Below each motor pod of a survey boat hangs a propeller that must not be the first thing to touch ground. Design the fin that takes the touch instead, 40 a year.

It screws to a flat on the pod's underside, 88 long and 43.6 wide, 45 below the pod's axis. Datum is the centre of that flat. Four M4 threads, 7 deep, lie 32 fore and aft and 11 to each side of it. The propeller has a radius of 140, and its blades begin about 135 aft of the datum. Total depth below the pod's axis may not exceed 170.

On a strike the drive kicks up once the fin's tip sees about 800 N aftward. Always in salt water; drag matters, and so does smooth flow to the propeller.

To touch first, the fin must reach below the blades. I make it 120 deep from the flat, which is 165 below the axis and 25 lower than the propeller.

It is printed in PA12 powder. Forty a year do not pay for a mould, and printing gives the tapered, swept shape at no extra cost. PA12 does not corrode and gives a little on stones.

The section is an ellipse, 84 × 11 at the root and 40 × 5 at the tip, for low drag. The tip lies 47 further aft, so that weed slides off, and still ends almost 70 ahead of the blades. At the root, 800 N × 114 mm on 7,600 mm³ gives 12 MPa. The taper makes the stress highest about 50 above the tip, where the section is 59 × 7.6: 800 N × 50 mm on 2,600 mm³ gives 15 MPa, about a third of what printed PA12 bears.

A 6 mm flange of 86 × 32 spreads the load on the flat and takes the four screws in 4.5 mm holes.

The model, in build123d:

```python
"""Skeg. The origin lies in the plane of the flat, 128 ahead of the datum; y points forward and z down."""

from build123d import *

UP = (0, 0, 1)
CLEAR = {3: 3.4, 4: 4.5, 5: 5.5, 6: 6.6, 8: 9, 10: 11}
POD_Z = 165
POD_KEEL = -45
SKEG_Z = -128
SKEG_SEAT = 88
SKEG_FLANGE = 6
SKEG_SCREWS = [(SKEG_Z + z, y) for z in (32, -32) for y in (-11, 11)]


def drill(points, way, d, depth):
    for point in points:
        add(Solid.make_cylinder(d / 2, depth, Plane(point, z_dir=way)), mode=Mode.SUBTRACT)


deep = POD_Z + POD_KEEL
with BuildPart() as skeg:
    with BuildSketch():
        with Locations((0, SKEG_Z)):
            RectangleRounded(32, SKEG_SEAT - 2, 6)
    extrude(amount=SKEG_FLANGE)
    for z, middle, chord, thick in ((SKEG_FLANGE, SKEG_Z, SKEG_SEAT - 4, 11), (deep, -175, 40, 5)):
        with BuildSketch(Plane.XY.offset(z)):
            with Locations((0, middle)):
                Ellipse(thick / 2, chord / 2)
    loft()
    drill([(y, z, 0) for z, y in SKEG_SCREWS], UP, CLEAR[4], SKEG_FLANGE)

result = skeg.part
```
